At 60,000 rpm, anticlockwise from above, this rotor pumps nitrogen at 180 L/s or more and then compresses it in a grooved ring. Heights are from its lower rim. The grooved ring has an 81 mm bore, from 0 to 37 mm. Five stator rows 3 mm tall, 74 mm in bore, start at 42, 50, 58, 66 and 74 mm; two more, up to 7.5 mm tall and 46 mm in bore, start at 83 and 97.5 mm. The rings round them have a 105.4 mm bore, and the inlet narrows above 113 mm. A fixed motor fills a 58 mm circle inside, up to 62 mm. The shaft's flange meets the rotor at 74 mm, with a 12.036 mm pilot 16 mm long and four M4 screws on 22 mm, from 45°. The rotor may reach 120 °C, and is trimmed from above to 0.28 g mm. Make 1,000 a year.

Spinning stress decides the material: 7075-T6, forged, turned, then milled on five axes in one piece, so no joint between rows can shift and spoil the balance.

Eight blade rows fit round the seven stators with 1 mm nominal gaps. The top row has 24 blades at 40° on a 44 mm hub, open for speed; the lowest five rows have 30 each at 20°, for compression. Blades are 0.8 mm thick, with 1 mm root fillets. A top blade pulls on its root with ρω²(52² − 22²)/2 = 123 MPa.

The drum below is 80 mm across, 0.5 mm clear of the grooved ring. Its 2.5 mm wall carries ρv² = 2,810 × 243² = 166 MPa. Inside, a 64 mm bell clears the motor, with a 3 mm fillet at its roof. The pilot's bore is 2 mm deeper than the pilot. Twelve M2 holes in the top take trim screws.

The model, in CadQuery:

```python
"""Rotor."""

from math import cos, radians, sin, tan
import cadquery as cq

PITCH = {2: 0.4, 4: 0.7}
CORE = {2: 1.6, 4: 3.3}
EDGE = 0.5
TAP_DEPTH = {"rotor": 9, "trim": 6}
GUSSET = 3
ROWS = [(3, 40, 30, 20)] * 5 + [(4, 36, 24, 25), (5, 22, 20, 30), (6, 22, 24, 40)]  # height, root, count, angle
TIP_R, BLADE_T, BLADE_LAND, BLADE_GAP, ROOT_FILLET, ROOT_SINK = 52, 0.8, 0.3, 1, 1, 0.1
DRUM_R, DRUM_WALL, DRUM_H, BELL_R, BELL_H = 40, 2.5, 38, 32, 74
PILOT_R, PILOT_H, ROTOR_BOLT_R = 6, 16, 11
ROTOR_TRIM_R = 14
LOWER_STATOR_H, LOWER_STATORS = 3, 5
UPPER_STATOR_H, UPPER_STATORS = 7.5, 2
STATOR_HEIGHTS = [LOWER_STATOR_H] * LOWER_STATORS + [UPPER_STATOR_H] * UPPER_STATORS
ROW_Z = [DRUM_H]
for (height, *_), stator_height in zip(ROWS, STATOR_HEIGHTS):
    ROW_Z.append(ROW_Z[-1] + height + stator_height + 2 * BLADE_GAP)
TOP = ROW_Z[-1] + ROWS[-1][0]


def bolt_circle(r, count, z, start=0, facing=1):
    """Mouths of evenly spaced holes that face up (1) or down (-1)."""
    plane = cq.Plane(origin=(0, 0, z), xDir=(1, 0, 0), normal=(0, 0, facing))
    return cq.Workplane(plane).polarArray(r, start, 360, count)


def revolved(*points):
    return cq.Workplane("XZ").polyline(points).close().revolve(360, (0, 0, 0), (0, 1, 0))


def ring(inner, outer, low, high):
    return revolved((inner, low), (outer, low), (outer, high), (inner, high))


def drilled_depth(size, depth):
    return depth + 2 * PITCH[size]


def tapped(body, mouths, size, depth):
    thread = mouths.circle(size / 2).extrude(-depth, combine=False)
    core = mouths.circle(CORE[size] / 2).extrude(-drilled_depth(size, depth), combine=False)
    return body.cut(thread).cut(core)


def blade_row(height, root, count, angle):
    """Flat blades, filleted to the rim of their hub; the upper edges lead as the rotor turns anticlockwise."""
    lean = radians(angle)
    bow = root / cos(lean) ** 2  # the hub's radius in the plane of a blade
    width = (height - 2 * BLADE_LAND) / tan(lean) + BLADE_T / sin(lean)
    rim, flare = ROOT_FILLET + EDGE, BLADE_T / 2 + ROOT_FILLET
    plate = (
        cq.Workplane("XZ")
        .moveTo(bow - 2, -rim)
        .lineTo(bow, -rim)
        .lineTo(bow, -flare)
        .tangentArcPoint((ROOT_FILLET, ROOT_FILLET))
        .lineTo(bow + TIP_R, -BLADE_T / 2)
        .lineTo(bow + TIP_R, BLADE_T / 2)
        .lineTo(bow + ROOT_FILLET, BLADE_T / 2)
        .tangentArcPoint((-ROOT_FILLET, ROOT_FILLET))
        .lineTo(bow, rim)
        .lineTo(bow - 2, rim)
        .close()
        .revolve(360, (0, 0, 0), (0, 1, 0))
    )
    blade = (
        plate.rotate((0, 0, 0), (0, 0, 1), 180)
        .rotate((0, 0, 0), (1, 0, 0), angle)
        .translate((root - ROOT_SINK - bow, 0, height / 2))
        .intersect(cq.Workplane("XY").box(2 * TIP_R, width, height, centered=(False, True, False)))
        .intersect(ring(root - EDGE, TIP_R, -1, height + 1))
    )
    blades = [blade.rotate((0, 0, 0), (0, 0, 1), 360 * k / count).val() for k in range(count)]
    hub = ring(root - 1, root, 0, height)
    return cq.Workplane(obj=hub.val().fuse(*blades).clean())


def make_rotor_blank():
    """The rotor as turned: a disc stands where each blade row will be."""
    bore, waist = DRUM_R - DRUM_WALL, ROWS[LOWER_STATORS][1]
    body = revolved((0, 0), (DRUM_R - EDGE, 0), (DRUM_R, EDGE), (DRUM_R, DRUM_H), (0, DRUM_H))
    body = body.union(ring(0, waist, DRUM_H, ROW_Z[LOWER_STATORS]))
    body = body.union(ring(0, ROWS[-1][1], ROW_Z[LOWER_STATORS], TOP))
    for (height, *_), z in zip(ROWS, ROW_Z):
        body = body.union(ring(0, TIP_R, z, z + height))
    bell = (
        cq.Workplane("XZ")
        .moveTo(0, 0)
        .lineTo(bore + EDGE, 0)
        .lineTo(bore, EDGE)
        .lineTo(bore, DRUM_H - bore + BELL_R)
        .lineTo(BELL_R, DRUM_H)
        .lineTo(BELL_R, BELL_H - GUSSET)
        .tangentArcPoint((-GUSSET, GUSSET))
        .lineTo(0, BELL_H)
        .close()
        .revolve(360, (0, 0, 0), (0, 1, 0))
    )
    pilot_top = BELL_H + PILOT_H + 2
    pilot = revolved(
        (0, BELL_H), (PILOT_R + EDGE, BELL_H), (PILOT_R, BELL_H + EDGE), (PILOT_R, pilot_top), (0, pilot_top)
    )
    return body.cut(bell).cut(pilot)


bladed = {row: blade_row(*row) for row in set(ROWS)}
body = make_rotor_blank()
body = tapped(body, bolt_circle(ROTOR_BOLT_R, 4, BELL_H, 45, -1), 4, TAP_DEPTH["rotor"])
body = tapped(body, bolt_circle(ROTOR_TRIM_R, 12, TOP), 2, TAP_DEPTH["trim"])
for (height, root, *_), z in zip(ROWS, ROW_Z):
    body = body.cut(ring(root - 1, TIP_R, z, z + height))
rows = [bladed[row].translate((0, 0, z)).val() for row, z in zip(ROWS, ROW_Z)]

result = cq.Workplane(obj=body.val().fuse(*rows).clean())
```
